- The bar that a seated user pulls down to the chest with both hands.
- Datum: the bar's middle.
- Swivel: a sleeve, bore 27.5 mm and 40 mm long, carries the pull at the middle. It comes finished and must slide on from one end. Two collars, bore 26.4 mm, hold it within 29 mm of the middle.
- Parking hooks: 48 mm either side, shaped for a 26 mm bar.
- Rubber grips start 223 mm from the middle and run to the ends.
- Hands: at least 0.9 m apart when wide, with the wrists turned slightly down. Total width up to 1.3 m.
- Load: 1,450 N, in the worst case with the hands at the very ends.
- Sweat. 2,000 a year.

Hands at the very ends are about 525 mm out, which bends the middle with 725 × 525 = 381 N·m. Solid 26 mm bar sees 221 MPa. A tube with a 3 mm wall would see 340 MPa, right at the limit of S355. So the bar is solid S355. It also carries no weld, since the middle is where it bends most.

It is bent from one length. The ends turn down by 10° at 388 mm from the middle and run on for 186 mm, which makes the bar about 1.15 m wide.

The swivel sets the bend. On a 300 mm radius a 40 mm sleeve needs a bore of about 26.9 mm to pass the powder-coated bar, and it has 27.5 mm. A tight bend would stop it.

Powder coat protects the bar from sweat and leaves it thin enough for the collars.

The model, in FreeCAD:

```python
"""Lat bar."""

import FreeCAD as App
import Part
from FreeCAD import Vector
from math import cos, radians, sin, tan

LAT_KNEE = 388
LAT_END = 186
LAT_DROOP = 10
LAT_BEND_R = 300
HANDLE = 26

droop = radians(LAT_DROOP)
end_x = LAT_KNEE + LAT_END * cos(droop)
end_z = -LAT_END * sin(droop)


def lat_path():
    """The lat bar's centre line from its other end to its end."""
    bend_x = LAT_KNEE - LAT_BEND_R * tan(droop / 2)  # where the straight middle ends

    def on_bend(angle):
        return bend_x + LAT_BEND_R * sin(angle), LAT_BEND_R * (cos(angle) - 1)

    mid_x, mid_z = on_bend(droop / 2)
    out_x, out_z = on_bend(droop)

    other_end = Vector(-end_x, 0, end_z)
    other_out = Vector(-out_x, 0, out_z)
    other_mid = Vector(-mid_x, 0, mid_z)
    other_bend = Vector(-bend_x, 0, 0)
    bend = Vector(bend_x, 0, 0)
    mid = Vector(mid_x, 0, mid_z)
    out = Vector(out_x, 0, out_z)
    end = Vector(end_x, 0, end_z)
    return Part.Wire([
        Part.LineSegment(other_end, other_out).toShape(),
        Part.Arc(other_out, other_mid, other_bend).toShape(),
        Part.LineSegment(other_bend, bend).toShape(),
        Part.Arc(bend, mid, out).toShape(),
        Part.LineSegment(out, end).toShape(),
    ])


path = lat_path()
diameter = HANDLE

start = Vector(-end_x, 0, end_z)
normal = Vector(cos(droop), 0, sin(droop))
profile = Part.Wire([Part.Circle(start, normal, diameter / 2).toShape()])
result = path.makePipeShell([profile], True, False)
Part.show(result)
```
